- Keeps a toy robot's foot parallel to its body while the leg swings 7.5° each way. It runs inside the leg, parallel to the line from hip to ankle.
- Datum: the upper pivot, a fixed 3 mm steel shaft; y back, z up.
- The lower pivot is 80 mm straight below. The foot holds it in two half-round cradles of 3.15 mm bore, 1.4 mm thick, with 4.2 mm between them.
- Posts of 7.4 mm cross the leg at (8.4, −10), (11.5, −32) and (−1, −54). They shift about 2 mm along the link and 0.5 mm across it.
- The foot's top has a slot for it, 3.7 mm wide, from y 0 to 11.
- The thigh's wall arches over the upper pivot. With the leg fully back it comes within about 3 mm of the pivot's axis, above and ahead.
- Play at the pivots lets the body lean.
- Load: about 1 N walking, 10 N before the robot tips over.
- 200,000 a year; left and right legs.

A straight bar would run into the lowest post, which lies almost on the line between the pivots. So the bar leans back going down, stands 6 mm behind the line from 30 to 14 mm above the lower pivot, and returns. It passes behind that post and ahead of the other two.

The section is 3.2 by 5.5 mm. The slot limits the thickness, and buckling sideways decides: π² × 2,200 × 15/80² = 51 N for ABS, five times the tipping load. At 51 N the 6 mm bow adds about 19 MPa of bending, which is harmless.

The eye's bore is 3.15 mm, close on the shaft, since play here becomes lean. Extra material swells below the bore, so the top stays low. The lower pivot is moulded on as a 3 mm cross pin, 8 mm long, with shoulders that centre it between the cradles. That saves a loose pin.

It parts in its middle plane, both faces alike, so one mould serves both legs.

The model, in build123d:

```python
"""Levelling link. A flat bar: its eye is the origin, x points back and y up. Its cross pin lies in the foot's cradles."""

import math
from itertools import accumulate
from build123d import *

PLAY = 0.1  # a side, in seats and plain bearings
HIP_Z = 99
ANKLE_Z = 19
LEG_L = HIP_Z - ANKLE_Z
FOOT_X = 32
SHAFT_D = 3
HUB_D = 6
PIVOT_D = SHAFT_D + 0.15  # close, because play here lets the body lean
LINK_X, LINK_T, LINK_W, LINK_PIN_L = 23.7, 3.2, 5.5, 8
LINK_BOW, LINK_BOW_FROM, LINK_BOW_TO = 6, 14, 30  # it passes behind the shin's screw, between these heights over its pin
LINK_EYE_DROP = 0.8  # the eye swells under its bore, so that its top clears the thigh's wall with the leg fully back
CRADLE_X, CRADLE_T = 5.5, 1.4
OUTER_CRADLE_X = 2 * (FOOT_X - LINK_X) - CRADLE_X  # the link hangs midway between the two


def spot(axes, *values):
    return Vector(*(values[axes.index(name)] for name in "xyz"))


def slope(degrees):
    return math.tan(math.radians(degrees))


def strokes(outline, grow=0.0):
    """An outline is a list of corners; a list between two corners holds the points of a curve. Gives each line or curve as its points, moved outward by grow."""
    points = [p for item in outline for p in (item if isinstance(item, list) else [item])]
    corners = [n for item, n in zip(outline, accumulate((len(i) if isinstance(i, list) else 1 for i in outline), initial=0)) if not isinstance(item, list)]
    turn = math.copysign(1, sum(a[0] * b[1] - a[1] * b[0] for a, b in zip(points, points[1:] + points[:1])))
    normals = [Vector(b[1] - a[1], a[0] - b[0]).normalized() * turn for a, b in zip(points, points[1:] + points[:1])]
    moved = [tuple(Vector(p) + (n + m) * (grow / (1 + n.dot(m))))[:2] for p, n, m in zip(points, normals[-1:] + normals, normals)]
    return [(moved + moved[:1])[a : b + 1] for a, b in zip(corners, corners[1:] + [len(points)])]


def edge_through(points):
    return Edge.make_line(*points) if len(points) == 2 else Edge.make_spline(points)


def spindle(profile, at, axes, half=0, grow=0.0):
    """A profile of (height, radius) revolved about the third axis; with half, only the part on that side along the second axis."""
    section = Face(Wire([edge_through([spot(axes, at[0] + (r if r > abs(grow) * 1.5 else 0), at[1], h) for h, r in stroke]) for stroke in strokes(profile, grow)]))
    hand = spot(axes, 1, 0, 0).cross(spot(axes, 0, 1, 0))
    return Solid.revolve(section, 180 if half else 360, Axis(spot(axes, *at, 0), hand * (half or 1)))


def pin(at, d, start, end, axes, draft=0.0, lead=0.0, half=0):
    """A round of diameter d at start that narrows toward end by the draft; lead chamfers its start (a boss), or flares it if negative (a hole)."""
    way, tip = math.copysign(1, end - start), d / 2 - abs(end - start) * slope(draft)
    mouth = [(start, d / 2 - lead), (start + way * abs(lead), d / 2)] if lead else [(start, d / 2)]
    return spindle([(start, 0), *mouth, (end, tip), (end, 0)], at, axes, half)


foot, half = (0, -LEG_L), LINK_T / 2
line = [Vector(0, 0), Vector(LINK_BOW, LINK_BOW_TO - LEG_L), Vector(LINK_BOW, LINK_BOW_FROM - LEG_L), Vector(foot)]
shoulder, end = (OUTER_CRADLE_X - CRADLE_X - CRADLE_T) / 2 - 2.5 * PLAY, LINK_PIN_L / 2
with BuildPart() as link:
    with BuildSketch():
        for start, stop in zip(line, line[1:]):
            SlotCenterPoint((start + stop) / 2, stop, LINK_W)
        with Locations((0, -LINK_EYE_DROP)):
            Circle(HUB_D / 2 + 0.2)
    extrude(amount=half, both=True)
    for way in (1, -1):
        steps = [(half, 0), (half, 2.3), (shoulder, 2.2), (shoulder, SHAFT_D / 2), (end - 0.3, SHAFT_D / 2), (end, SHAFT_D / 2 - 0.3), (end, 0)]
        add(spindle([(way * h, r) for h, r in steps], foot, "xyz"))
        add(pin((0, 0), PIVOT_D, way * half, 0, "xyz", lead=-0.7), mode=Mode.SUBTRACT)

result = link.part
```
